Where a servo motor's power cable enters, we need a seal against water and oil (IP55) and a guard for the leads, at up to about 100 °C. 20,000 a year.

Lengths run rearward from the plastic outlet's front face, heights from the frame's flat top. The outlet's underside is at 0.8 mm, bedded in sealant. Behind its 1.5 mm front wall is a chamber 13 mm wide whose roof is at 10 mm; ribs leave 3 mm of its length for a seal. The cable is 7 mm in diameter, with its axis at 5.6 mm.

The frame's wall is 3 mm thick at the centre line, over a round bore of 54 mm, and ends at 16 mm. From 12 to 16 mm it has a window 13 mm wide with 1.6 mm corners and milled edges. Three leads of 1.4 mm and two of 1 mm drop through it side by side; below it the outer ones turn outward to both sides.

The piece is threaded onto the cable before the outlet goes on.

The cable's seal and the leads' window are only 7.5 mm apart, so one moulding serves both, and neither can be forgotten or slip. It is nitrile, for the oil, pressed in a mould with a side core for the cable hole.

The seal is a block 3 mm long that fills the space between front wall and ribs. It is 13.8 mm wide and 10.4 mm high, so the chamber squeezes it by 0.4 mm at each side and at the roof. The cable hole is 6.6 mm, 0.4 mm under the cable. The outlet closes over the block from above and presses it round the jacket.

From the block a flat tongue 0.8 mm thick runs back to the frame's edge and fills the gap under the outlet. There it turns down into a skirt that lines the window right down to the bore. With walls of 0.8 mm the skirt leaves 2.4 x 11.4 mm. The five leads take 6.2 mm of that width side by side, with rubber between them and the milled edges all the way down.

The skirt's underside follows the 54 mm bore: 3 mm deep at the centre line, 3.8 mm at the window's two ends. A flat underside, 3 mm deep throughout, is too short at those ends. There, 6.5 mm off the centre line, the wall over the round bore is 3.8 mm thick, so the lowest 0.8 mm of milled edge would be bare, just where the outer leads turn outward and can chafe.

The part in build123d (millimetres):

```python
"""Power grommet. Cable seal and the lining of the lead window in one; z = 0 lies on the frame."""

from build123d import *

PLATE_AT = 88
WINDOW_L, WINDOW_W, WINDOW_R = 4, 13, 1.6  # lead window, open to the rear
WINDOW_AT = PLATE_AT - WINDOW_L / 2
GASKET_GAP = 0.8
OUTLET_DRAFT, OUTLET_WALL = 1, 1.5
POWER_AT = 72
POWER_CABLE_D = 7
POWER_CABLE_Z = 4.8
CHAMBER_W = 13
CHAMBER_H = 9.2
SEAL_L = 3
SEAL_SQUEEZE = 0.4
SKIRT_T = 0.8
SKIRT_H = 3  # at the centre line
FRAME_BORE = 54
FROM_FRONT = (Align.MIN, Align.CENTER)

window, width = WINDOW_AT - POWER_AT, CHAMBER_W + 2 * SEAL_SQUEEZE
with BuildPart() as grommet:
    with BuildSketch(), Locations((OUTLET_WALL, 0)):
        Rectangle(PLATE_AT - POWER_AT - OUTLET_WALL, width, align=FROM_FRONT)
    extrude(amount=GASKET_GAP)
    with BuildSketch(), Locations((window, 0)):
        RectangleRounded(WINDOW_L, WINDOW_W, WINDOW_R)
    extrude(amount=-SKIRT_H - 1)
    with BuildSketch(), Locations((window, 0)):
        RectangleRounded(WINDOW_L - 2 * SKIRT_T, WINDOW_W - 2 * SKIRT_T, WINDOW_R - SKIRT_T)
    extrude(amount=SKIRT_H + 1, both=True, mode=Mode.SUBTRACT)
    # The skirt's underside follows the frame's bore, so that no milled edge is bare at the window's ends
    with BuildSketch(Plane.YZ), Locations((0, -SKIRT_H - FRAME_BORE / 2)):
        Circle(FRAME_BORE / 2)
    extrude(amount=PLATE_AT - POWER_AT + 1, mode=Mode.SUBTRACT)
    with BuildSketch(Plane.XY.offset(GASKET_GAP)), Locations((OUTLET_WALL, 0)):
        Rectangle(SEAL_L, width, align=FROM_FRONT)
    extrude(amount=CHAMBER_H + SEAL_SQUEEZE, taper=OUTLET_DRAFT)
    with BuildSketch(Plane.YZ), Locations((0, GASKET_GAP + POWER_CABLE_Z)):
        Circle((POWER_CABLE_D - SEAL_SQUEEZE) / 2)
    extrude(amount=OUTLET_WALL + SEAL_L, mode=Mode.SUBTRACT)

result = grommet.part
```
